Each forearm rod of our delta robot ends in a socket that sits sideways on a ball. Datum: the ball's middle, with the rod along z and the open side towards −x.

- A plastic bearing cup, Ø20.1, is pressed in from the open side. It reaches from 2.5 mm in front of the ball's middle to 7 mm behind it. The ball's tip reaches 7.75 mm behind. Worn cups must come out again.
- The rod is a carbon tube, 16 mm outside and 13 mm inside, starting 55.5 mm from the ball. It is bonded in a jig that sets the length.
- A Ø4 grooved pin crosses the rod at z 42, x −4, along y. Springs pull on both its ends with 51 N each.

The rod carries up to 300 N, push or pull. The socket moves with every pick, so grams count. Dry hall. 2,400 a year.

At 300 N stress is no issue, so weight and the joint to the rod decide the shape. I turn it from 7075 bar: a Ø27 head, a Ø14 neck and a Ø20 shank. In the hollow spigot, where least metal is left, π/4·(12.9² − 9²) = 67 mm² carries the pull: 300/67 = 4.5 MPa before bending. Beside the ball about 75 mm² is left: 300/75 = 4 MPa.

The head is milled flat 2.5 mm in front of the ball's middle and 9 mm behind it. The cup's Ø20 bore ends 7 mm behind the middle and leaves a 2 mm floor. A Ø12 window in that floor gives the ball's tip room and lets a worn cup be pushed out.

The shank ends at 55 mm, and the remaining 0.5 mm fills with epoxy, so the jig alone sets the length. A spigot Ø12.9 × 24 mm goes into the tube. Its bond carries 300/(π·12.9·24) = 0.3 MPa. A Ø9 hole, 30 mm deep, lightens it. Anodising keeps the aluminium apart from the carbon, which would otherwise corrode it.

The part in CadQuery (millimetres):

```python
"""Rod socket. The ball's middle is the origin, the rod runs along +Z, and the mouth faces -X. Its anodising parts it from the carbon.

Both sockets of a rod are bonded on the two balls of a jig, which sets their mouths in one plane and the length within 0.1."""

import math
import cadquery as cq

DRILL_ANGLE = 140
LEAD_IN = 0.5
GLUE_GAP = 0.1
SOCKET_BALL, SOCKET_NECK, SOCKET_SHANK, SOCKET_NECK_Z, SOCKET_SHANK_Z, SOCKET_END, SOCKET_BACK = 27, 14, 20, 16, 25, 55, 9
SOCKET_FILLET, SOCKET_WINDOW, POLE_FLAT = 2.5, 12, 4  # a punch through the window pushes a worn cup out of the mouth
SOCKET_SPIGOT, SOCKET_HOLLOW, SOCKET_HOLLOW_DEPTH = 24, 9, 30
CUP_D = 20
CUP_DEPTH = 7
CUP_SKIRT = 2.5  # cup and socket run on straight past the ball's middle, so that the rod's force can't wedge them off
ROD_BORE = 13
SPRING_PIN = 4
SPRING_PIN_Z = 42
SPRING_PIN_X = -4  # toward the mouth, so that the springs turn the two rods of a pair to face each other


def tan(a):
    return math.tan(math.radians(a))


def point_length(d):
    return d / 2 / tan(DRILL_ANGLE / 2)


def drilled(d, depth):
    """A blind hole down from z = 0, with the drill's point."""
    return (
        cq.Workplane("XZ")
        .polyline([(0, 0), (d / 2, 0), (d / 2, -depth), (0, -depth - point_length(d))])
        .close()
        .revolve(360, (0, 0), (0, 1))
    )


def seat(d, depth):
    """A flat-bottomed bore along +X from x = 0, with its lead-in."""
    return (
        cq.Workplane("XY")
        .polyline([(0, 0), (0, d / 2 + LEAD_IN), (LEAD_IN, d / 2), (depth, d / 2), (depth, 0)])
        .close()
        .revolve(360, (0, 0), (1, 0))
    )


SPIGOT_D, SPIGOT_END = ROD_BORE - GLUE_GAP, SOCKET_END + SOCKET_SPIGOT


def socket_body():
    """The turned part: spigot, shank and neck, then a blend and round the ball to a flat at its pole."""
    r, neck = SOCKET_BALL / 2, SOCKET_NECK / 2
    rise = math.sqrt((r + SOCKET_FILLET) ** 2 - (neck + SOCKET_FILLET) ** 2)
    share = r / (r + SOCKET_FILLET)
    touch = ((neck + SOCKET_FILLET) * share, rise * share)
    flat = POLE_FLAT / 2
    pole = -math.sqrt(r * r - flat * flat)
    return (
        cq.Workplane("XZ")
        .moveTo(0, pole)
        .lineTo(0, SPIGOT_END)
        .lineTo(SPIGOT_D / 2 - LEAD_IN, SPIGOT_END)
        .lineTo(SPIGOT_D / 2, SPIGOT_END - LEAD_IN)
        .lineTo(SPIGOT_D / 2, SOCKET_END)
        .lineTo(SOCKET_SHANK / 2 - 1, SOCKET_END)
        .lineTo(SOCKET_SHANK / 2, SOCKET_END - 1)
        .lineTo(SOCKET_SHANK / 2, SOCKET_SHANK_Z)
        .lineTo(neck, SOCKET_NECK_Z)
        .lineTo(neck, rise)
        .tangentArcPoint(touch, relative=False)
        .threePointArc((r, 0), (flat, pole))
        .close()
        .revolve(360, (0, 0), (0, 1))
    )


SOCKET_MOUTH = 14.5  # the head is cut back as far as this

socket = socket_body()
for x in (-CUP_SKIRT - SOCKET_BALL / 2, SOCKET_BACK + SOCKET_BALL / 2):
    socket = socket.cut(
        cq.Workplane("XY")
        .box(SOCKET_BALL, 2 * SOCKET_BALL, 2 * SOCKET_BALL)
        .translate((x, 0, SOCKET_MOUTH - SOCKET_BALL))
    )

window = cq.Workplane("YZ").circle(SOCKET_WINDOW / 2).extrude(SOCKET_BALL)
spring_pin = (
    cq.Workplane("XZ")
    .center(SPRING_PIN_X, SPRING_PIN_Z)
    .circle(SPRING_PIN / 2)
    .extrude(SOCKET_BALL / 2, both=True)
)

result = (
    socket
    .cut(seat(CUP_D, CUP_DEPTH + CUP_SKIRT).translate((-CUP_SKIRT, 0, 0)))
    .cut(window)
    .cut(drilled(SOCKET_HOLLOW, SOCKET_HOLLOW_DEPTH).translate((0, 0, SPIGOT_END)))
    .cut(spring_pin)
)
```
